Above the drawer of a wardrobe, a shelf for folded clothes also ties the two sides together.

Requirements (depths from the sides' front edges):
- The sides' inner faces are 588 mm apart, and their rear edges lie at depth 528.
- Each side carries bolts at depths 37 and 491, whose heads are caught by 15 mm cams, 12 high, centred 34 mm in from the side.
- Each side has 8 mm dowels at depths 69 and 459 that stand out 20 mm.
- All bolts and dowels lie in one level plane.
- The cabinet's back is screwed to the rear edge, 100 mm either side of the middle.
- 150 N spread over the shelf may bend it 2 mm at most.
- With the drawer out, a screwdriver has 192 mm of height below the shelf at the rear cams, and 150 mm at the front ones, over the drawer's runners.
- The joint is undone at each house move.
- 3,000 a year.

The cam decides the thickness. It needs a bore 12.5 mm deep, and in 16 mm board that leaves 3.5 mm of wood above it. I bore from below, so the surface that carries the clothes stays whole.

Plywood of 16 mm is also stiff enough. Over 588 mm, with E taken as 5,000 N/mm², 150 N gives 5WL³/384EI = 0.4 mm of sag. It holds the back's screws in its rear edge too.

The board is a sawn rectangle, 588 x 527.5 mm, with a 0.5 mm band to go on the front. Each end has two 8 mm holes that let the bolts through to the cams, and two 7.9 mm dowel holes, 21 deep. The dowels fit tight without glue and carry the load; the cams only pull the ends against the sides. Bores and edge holes are symmetric from left to right.

The model, in CadQuery:

```python
"""Fixed shelf."""

import cadquery as cq

WIDTH = 620
DEPTH = 528
T = 16  # board, bought faced with white melamine
BAND = 0.5  # edge band on the cut edges that show; sizes hold over it
INNER = WIDTH - 2 * T
SETBACK, GRID = 37, 32  # System 32
ROWS = (SETBACK, DEPTH - SETBACK)
DOWEL_ROWS = (SETBACK + GRID, DEPTH - SETBACK - GRID)
BACK_SCREWS_X = (-100, 100)
CAM_D = 15
CAM_H = 12
CAM_REACH = 34
DOWEL_D, DOWEL_L, DOWEL_IN_FACE = 8, 30, 10
DOWEL_HOLE = (DOWEL_D - 0.1) / 2  # the flutes grip in it dry, so that the wardrobe knocks down again
DOWEL_EDGE = (DOWEL_HOLE, DOWEL_L - DOWEL_IN_FACE + 1)
CAM_BORE = (CAM_D / 2 + 0.1, CAM_H + 0.5)
BOLT_EDGE = (4, CAM_REACH)
PILOT_3 = (1, 18)
HANDS = (1, -1)


board = cq.Workplane("XY", origin=(0, (DEPTH + BAND) / 2, 0)).box(INNER, DEPTH - BAND, T)

radius, depth = CAM_BORE
board = board.cut(
    cq.Workplane("XY", origin=(0, 0, -T / 2))
    .pushPoints([(h * (INNER / 2 - CAM_REACH), y) for h in HANDS for y in ROWS])
    .circle(radius)
    .extrude(depth)
)

for rows, (radius, depth) in ((ROWS, BOLT_EDGE), (DOWEL_ROWS, DOWEL_EDGE)):
    for h in HANDS:
        board = board.cut(
            cq.Workplane("YZ", origin=(-h * INNER / 2, 0, 0))
            .pushPoints([(y, 0) for y in rows])
            .circle(radius)
            .extrude(h * depth)
        )

radius, depth = PILOT_3
board = board.cut(
    cq.Workplane("XZ", origin=(0, DEPTH, 0))
    .pushPoints([(x, 0) for x in BACK_SCREWS_X])
    .circle(radius)
    .extrude(depth)
)

result = board
```
